- Clamps a sliding door's bracket to its toothed drive belt.
- Datum: the belt's mid-thickness line for fore and aft; the bracket's inner face for depth.
- Belt: HTD 3M, 9 mm wide, 2.3 mm thick over the teeth, upright. Its near edge is 1.5 mm from the bracket. It is endless and already tensioned when this part goes on.
- A fixed wall stands 13 mm from the bracket, beyond the belt.
- A rail carriage is 11.3 mm ahead of the datum line; the returning belt is 21 mm behind it.
- Bracket: two upright slots for M3 screws, 6 mm ahead of and behind the datum line. They allow 3 mm of levelling.
- The part must stay on the belt by itself until the bracket is fitted.
- Load: 70 N along the belt if one side carries the whole door.
- Annual need: 6,000.

An endless belt cannot be threaded through a clamp, so the jaw has a slot open on one side and is pushed over the belt's edge. The slot copies the belt's profile, 10 mm deep with a chamfered lead-in, and its teeth hold the jaw until the bracket closes it in.

Seven teeth share the load: 70 N / 7 = 10 N each. A tooth 2 mm wide at its root sees about 0.6 MPa. PA6-GF30 keeps such small teeth stiff, and moulding forms them without machining.

The block is 20 x 22 mm and 11.5 mm deep, which leaves 1.5 mm to the fixed wall and about 1.3 mm to the carriage. Its sides lean 1 and 3 degrees for the mould.

Six 4 mm holes open towards the bracket. The middle two take M3 inserts on the bracket's slots. The other four core out the thick corners, which would otherwise sink and distort the slot.

The part in CadQuery (millimetres):

```python
"""Lower belt jaw. x runs aft from the belt's mid-thickness line, y along the belt; z = 0 is the slot's mouth, towards the fixed wall, and the bracket's inner face is at z = 11.5."""

import math
import cadquery as cq

DRAFT = 0.6
SHUT_OFF = 3
WEB_X = 172
CARRIAGE_H = 13
BRACKET_X = WEB_X + CARRIAGE_H
BELT_PITCH = 3
BELT_IN = 11.1
BELT_OUT = 12.3
BELT_TOOTH = 1.1
JAW = (20, 22)
JAW_X = 173.5
JAW_SLOT = 10
JAW_SCREWS = 12
JAW_Y = (BELT_TOOTH - BELT_IN - BELT_OUT) / 2  # from the centre of the belt's pulley to the middle of the belt's front run


def slope(degrees):
    return math.tan(math.radians(degrees))


def teeth(x, high, places):
    """The outline of 3M teeth that stand on the line x."""
    return [(x + h, y + w) for y in places for h, w in ((0, -0.9), (high, -0.5), (high, 0.5), (0, 0.9))]


def jaw_block(length):
    return (
        cq.Workplane("XY")
        .rect(*JAW)
        .workplane(offset=length)
        .rect(JAW[0] - 2 * length * slope(1), JAW[1] - 2 * length * slope(SHUT_OFF))
        .loft(ruled=True)
        .edges("not(<Z or >Z)")
        .fillet(2)
        .faces(">Z")
        .edges()
        .chamfer(0.8)
    )


def jaw_slot():
    """The belt's shape with a lead-in: seven teeth carry the door."""
    back, land, half = -BELT_OUT - JAW_Y, -BELT_IN - JAW_Y, JAW[1] / 2 + 1
    shape = [(back, -half), (land, -half), *teeth(land, BELT_TOOTH, [k * BELT_PITCH for k in range(-3, 4)]), (land, half), (back, half)]
    end = cq.Wire.makePolygon([(x, y, JAW_SLOT) for x, y in shape], close=True)
    mouth = end.offset2D(JAW_SLOT * slope(DRAFT), "intersection")[0].moved(cq.Location((0, 0, -JAW_SLOT)))
    lead_in = cq.Workplane("XZ").polyline([(-2, 0), (2, 0), (0, 2)]).close().extrude(half, both=True)
    return cq.Workplane(obj=cq.Solid.makeLoft([mouth, end], True)).union(lead_in)


length = BRACKET_X - JAW_X
depth = length - 2
screw_hole = cq.Solid.makeCone(2, 2 - depth * slope(DRAFT), depth, cq.Vector(0, 0, 0), cq.Vector(0, 0, -1))
screw_holes = (
    cq.Workplane("XY", origin=(0, 0, length))
    .rarray(JAW_SCREWS, 6, 2, 3)
    .eachpoint(lambda loc: screw_hole.moved(loc))
)

result = jaw_block(length).cut(jaw_slot()).cut(screw_holes)
```
